A toy quadcopter of 62 g needs a cover that makes it look like a racing car. From the floor midway between the rotors, X forward, it stands on a deck at 26.6 mm, held by 1.4 mm screws from below at (44, 0) and (-26.5, 0) and located by two 1.4 mm pegs, 2 mm high, at (0, ±14). Guard rings of 30.3 mm radius, centred at X and Y ±34, have their tops at 29.8 mm and must stay free. A rear wing with 1.7 mm holes at (-29, ±5.1) hangs under it, top face at 32.3 mm. A tail closes the stern at X -44; its tongue, top at 33.9 mm, runs forward to X -28.7 and is screwed at (-41, 0). A lens 7 mm wide starts at X 63.1. The nose meets walls first: at 1 m/s that is 0.031 J. The yearly quantity is 100,000, and every gram costs flight time.

Mass and looks pull the same way here: a thin curved shell. I mould it in ABS with a 0.9 mm wall, about 1.5 mm at the cockpit, in a polished cavity. The section is a crowned spine between two full flanks. The crease where they meet is blended over 0.25 mm to each side, so that it is no sharp notch when the nose is knocked.

The rim runs at 30.2 mm, 0.4 mm over the guard rings, and rises at the rear to let the wing pass under. Between the front and rear rings there is room for skirts, which come down to 25.3 mm. Both ends stay open, so the mould's core can run out through them; the tail and the lens fill the openings. Screw bosses and peg sockets hang from the roof to the deck. Beside the lens the flanks run on as two wedges with end plates. These are slim for the look and are the first thing to bend in a crash. The wedges themselves are hollow from below, with walls of about 1 mm, and their roots are no thicker inside than the flanks that carry them. Solid, they would be up to 2.7 mm thick, three times the shell's wall, and would sink in the polished face. The price is that they bend more easily.

The model, in CadQuery:

```python
"""Canopy."""

import math
import cadquery as cq

DRAFT = 1.0
PIN_DRAFT = 0.7
ROTOR = 34
DECK = 26.6
RIM = 30.2
PILOT = 1.1
BOSS = 3.2
PEG = 1.4
PEG_HOLE = 1.7
RING_R = 30.3
CANOPY_SCREWS = [(44, 0), (-26.5, 0)]
CANOPY_PEGS = [(0, 14), (0, -14)]
CANOPY = [
    (-44, 4.7, 2.6, 38.2, 39.0, 31.0),
    (-38, 6.0, 3.2, 38.1, 39.2, 30.4),
    (-32, 8.2, 3.9, 38.0, 39.4, 29.6),
    (-24, 12.9, 5.2, 37.8, 39.9, 29.2),
    (-13, 17.2, 6.7, 37.6, 40.5, 29.2),
    (-6, 19.8, 7.2, 37.4, 40.8, 29.2),
    (0, 20.2, 7.3, 37.3, 40.9, 29.2),
    (5, 19.2, 7.3, 37.1, 40.7, 29.2),
    (11, 15.2, 7.1, 36.8, 40.2, 29.2),
    (17, 11.4, 6.7, 36.2, 39.5, 29.2),
    (23, 8.8, 6.2, 35.4, 38.7, 29.2),
    (32, 7.7, 5.6, 34.5, 37.7, 29.0),
    (41, 7.2, 5.1, 33.6, 36.5, 28.4),
    (50, 6.6, 4.6, 32.2, 34.8, 27.2),
    (58, 5.6, 3.9, 30.7, 32.8, 26.0),
    (63, 4.9, 3.4, 29.7, 31.6, 25.8),
]
CANOPY_WALL = 0.9
CREASE_BLEND = 0.25  # length of the blend to each side of the crease: a radius of half the wall, so that it is no notch
BOW = CANOPY[-1][0]
NOSE_RIM, STERN_RIM = 27, 32.4
RIM_LINE = [(-36, STERN_RIM), (-23.8, 33.4), (-22, RIM), (47, RIM), (58, NOSE_RIM)]
COCKPIT_X, COCKPIT_L, COCKPIT_W = 24, 34, 9.2
BLISTER_Z, BLISTER_L, BLISTER_R, BLISTER_TILT = 35.4, 25, 5.2, 6.6
SKIRT_UNDER = [(18.8, RIM), (20.7, 25.9), (23.4, 25.3)]
SKIRT_TOP = [(23.4, 26.4), (21.5, 26.9), (18.8, 32.6), (15, 33.6)]
CANARD = [(52, 5.5, 5.9, 29.4, 28.6), (56.5, 3.7, 5.5, 30.2, 28.6), (59, 3.3, 5.9, 30.2, 28.7), (60.5, 3.3, 7.7, 30.2, 28.8), (BOW, 3.75, 7.2, 29.9, 28.8), (68.3, 3.75, 5.9, 29, 28.7)]
CANARD_ROOM = [(60.3, 5.3, 5.9, 28.4, 28.2), (61.5, 5.1, 7.3, 28.5, 27.8), (BOW, 4.9, 6.95, 28.5, 27.8), (67.3, 4.75, 5.9, 28, 27.7)]  # hollow of each wedge, which leaves walls of about 1
CANARD_FIN = ((57, 8.7), (71.8, 5.1))
CANARD_FIN_SIDE = [(0, 2.6), (1.5, 3.6), (4, 3.9), (8, 3.6), (12, 2.8), (15.2, 1.6)]
WING_Z = 31.1
WING_T = 1.2
WING_PEGS = [(-29, 5.1), (-29, -5.1)]
TAIL_SCREW = (-41, 0)
TAIL_STOP = (-30.2, 0)
TONGUE_T = 1.5


def slope(angle):
    return math.tan(math.radians(angle))


def toward(start, end, length):
    """The point that lies this far along the line from start to end."""
    return tuple(a + (b - a) * length / math.dist(start, end) for a, b in zip(start, end))


def faired(rows, count):
    """Rows at even steps of x, on curves that pass through the given ones and never overshoot them."""
    rates = [[(v - u) / (b[0] - a[0]) for u, v in zip(a, b)] for a, b in zip(rows, rows[1:])]
    bends = [rates[0], *([2 * p * q / (p + q) if p * q > 0 else 0 for p, q in zip(a, b)] for a, b in zip(rates, rates[1:])), rates[-1]]
    out = []
    for i in range(count):
        x = rows[0][0] + (rows[-1][0] - rows[0][0]) * i / (count - 1)
        k = max(n for n in range(len(rows) - 1) if rows[n][0] <= x)
        h = rows[k + 1][0] - rows[k][0]
        t = (x - rows[k][0]) / h
        weights = ((1 + 2 * t) * (1 - t) ** 2, t * (1 - t) ** 2 * h, t * t * (3 - 2 * t), t * t * (t - 1) * h)
        out.append([sum(w * v for w, v in zip(weights, column)) for column in zip(rows[k], bends[k], rows[k + 1], bends[k + 1])])
    return out


def across(x, *curves):
    """A closed section across X, from Bezier curves given as (y, z) points; gaps between them are straight."""
    edges = []
    for curve, following in zip(curves, (*curves[1:], curves[0])):
        if len(curve) > 1:
            edges.append(cq.Edge.makeBezier([cq.Vector(x, y, z) for y, z in curve]))
        if curve[-1] != following[0]:
            edges.append(cq.Edge.makeLine(cq.Vector(x, *curve[-1]), cq.Vector(x, *following[0])))
    return cq.Wire.assembleEdges(edges)


def post(d, root, tip, angle=PIN_DRAFT):
    """A boss, peg or cored hole with draft, from the height of its root to that of its tip, where it is d across."""
    length = abs(tip - root)
    cone = cq.Solid.makeCone(d / 2 + length * slope(angle), d / 2, length, cq.Vector(0, 0, root), cq.Vector(0, 0, tip - root))
    return cq.Workplane(obj=cone)


def peg(root, tip):
    """A locating peg with a lead-in; its hole has 0.3 of play."""
    return post(PEG, root, tip).edges("<Z").chamfer(0.3)


def cored(d, mouth, deep):
    """A drafted blind hole that rises from its mouth, where it is d across."""
    return post(d - 2 * deep * slope(PIN_DRAFT), mouth, mouth + deep)


def fin(start, end, side, z):
    """An end plate that stands on the line from start to end, slim at its tips; side: its top edge, along and up."""
    length = math.dist(start, end)
    plate = (
        cq.Workplane("XZ")
        .moveTo(*side[0])
        .spline(side[1:], includeCurrent=True)
        .lineTo(side[-1][0], 0)
        .lineTo(0, 0)
        .close()
        .extrude(2, both=True)
    )
    # each flank is an arc in plan, 0.85 from the middle line at half length and 0.6 at the tips, and leans in
    bulge = 0.85 - 0.6
    radius = ((length / 2 + 1) ** 2 + bulge**2) / (2 * bulge)
    for s in (1, -1):
        plate = plate.intersect(cq.Solid.makeCone(radius, radius - 7 * slope(DRAFT), 7, cq.Vector(length / 2, s * (0.85 - radius), -2)))
    angle = math.degrees(math.atan2(end[1] - start[1], end[0] - start[0]))
    return plate.rotate((0, 0, 0), (0, 0, 1), angle).translate((*start, z))


def canopy_skin(wall=0):
    """The canopy's outer body or, with a wall, the room in it: a crowned spine between two full flanks."""
    rows, sections = faired(CANOPY, 23), []
    for k, (x, half, spine, crease, crown, base) in enumerate(rows):
        before, after = rows[max(k - 1, 0)], rows[min(k + 1, len(rows) - 1)]
        half -= wall * math.hypot(1, (after[1] - before[1]) / (after[0] - before[0]))
        spine, crease, crown, base = spine - wall * 0.6, crease - wall * 0.95, crown - wall * 1.03, base - wall * 0.3
        x += wall * 0.3 * ((k == len(rows) - 1) - (k == 0))
        wide, deep = half - spine, crease - base
        corner, shoulder, peak = (spine, crease), (spine + 0.7 * wide, crease - 0.14 * deep), (0.55 * spine, crease + (crown - crease) * 4 / 3)
        blend = [toward(corner, peak, CREASE_BLEND + wall * 0.3), corner, toward(corner, shoulder, CREASE_BLEND + wall * 0.3)]
        flank = [blend[-1], shoulder, (half - 0.03 * wide - 0.15, crease - 0.2 * deep), (half, base)]
        back = [(0.55 * spine, (4 * crown - blend[0][1]) / 3), blend[0]]
        right = lambda curve: [(-y, z) for y, z in curve[::-1]]
        sections.append(across(x, right(flank), right(blend), right(back) + back, blend, flank))
    return cq.Workplane(obj=cq.Solid.makeLoft(sections))


def blister(wall=0):
    return (
        cq.Workplane("XZ")
        .ellipseArc(BLISTER_L - 3 * wall, BLISTER_R - wall, 180, 360, startAtCurrent=False)
        .close()
        .revolve(360, (0, 0, 0), (1, 0, 0))
        .rotate((0, 0, 0), (0, 1, 0), BLISTER_TILT)
        .translate((COCKPIT_X, 0, BLISTER_Z))
    )


def cockpit():
    """The blister on the spine, with a small step all round."""
    return (
        cq.Workplane("XY", origin=(COCKPIT_X, 0, BLISTER_Z))
        .ellipse(COCKPIT_L / 2, COCKPIT_W / 2)
        .extrude(7)
        .intersect(blister())
    )


def under_canopy():
    """All that lies below the canopy's rim and skirts."""
    skirts = (
        cq.Workplane("YZ")
        .polyline([*SKIRT_UNDER, (26, SKIRT_UNDER[-1][1]), (27, RIM)])
        .close()
        .extrude(10, both=True)
        .mirror("XZ", union=True)
    )
    return (
        cq.Workplane("XZ")
        .polyline([(-90, 0), (90, 0), (90, NOSE_RIM), *RIM_LINE[::-1], (-90, STERN_RIM)])
        .close()
        .extrude(50, both=True)
        .cut(skirts)
    )


def canopy_outside():
    skirts = (
        cq.Workplane("YZ")
        .polyline([(SKIRT_TOP[-1][0], 24), (SKIRT_TOP[0][0], 24), *SKIRT_TOP])
        .close()
        .extrude(12, both=True)
        .mirror("XZ", union=True)
    )
    for x in (-ROTOR, ROTOR):
        for y in (-ROTOR, ROTOR):
            skirts = skirts.cut(cq.Solid.makeCone(RING_R + 0.2, RING_R + 0.5, 12, cq.Vector(x, y, 23)))
    return canopy_skin().union(cockpit()).union(skirts).cut(under_canopy())


def canards():
    """The flanks run on beside the lens as two wedges, hollow from below, each with an end plate."""
    corners = lambda inner, outer, top, edge: [(inner, NOSE_RIM), (outer, NOSE_RIM), (outer - 0.05, edge), (inner, top)]
    hollow = lambda inner, outer, top, edge: [(inner - 0.05, NOSE_RIM - 1), (outer + 0.05, NOSE_RIM - 1), (outer - 0.05, edge), (inner + 0.05, top)]  # its sides lean in
    wedge = cq.Solid.makeLoft([across(x, *([p] for p in corners(*row))) for x, *row in CANARD], True)
    room = cq.Solid.makeLoft([across(x, *([p] for p in hollow(*row))) for x, *row in CANARD_ROOM], True)
    return (
        cq.Workplane(obj=wedge)
        .union(fin(*CANARD_FIN, CANARD_FIN_SIDE, NOSE_RIM))
        .cut(under_canopy())
        .cut(room)
        .mirror("XZ", union=True)
    )


def canopy_bosses():
    """Screw bosses, sockets and pegs that hang from the roof."""
    roof, wing_top = 41, WING_Z + WING_T
    bosses = post(2, roof, STERN_RIM + TONGUE_T).translate((*TAIL_STOP, 0))  # bears on the tail's tongue
    for at, low, deep in zip((*CANOPY_SCREWS, TAIL_SCREW), (DECK, DECK, STERN_RIM + TONGUE_T), (7.8, 7.8, 4.1)):
        boss = post(BOSS, roof, low).cut(cored(PILOT + 0.06, low, deep))
        bosses = bosses.union(boss.translate((*at, 0)))
    for at in CANOPY_PEGS:
        socket = post(BOSS + 0.2, roof, DECK).cut(cored(PEG_HOLE + 0.07, DECK, 7))
        bosses = bosses.union(socket.translate((*at, 0)))
    for at in WING_PEGS:
        pin = post(2.6, roof, wing_top).union(peg(wing_top, WING_Z - 0.2))
        bosses = bosses.union(pin.translate((*at, 0)))
    above = (
        cq.Workplane("XY", origin=(0, 0, STERN_RIM + TONGUE_T + 0.3))
        .box(160, 60, 10, centered=(True, True, False))
        .cut(canopy_skin(CANOPY_WALL / 2))
    )
    return bosses.cut(above)


def canopy_room():
    return canopy_skin(CANOPY_WALL).union(blister(CANOPY_WALL + 0.6))


result = (
    canopy_outside()
    .union(canards())
    .cut(canopy_room())  # after the wedges, so that their roots don't thicken the flanks
    .union(canopy_bosses())
)
```
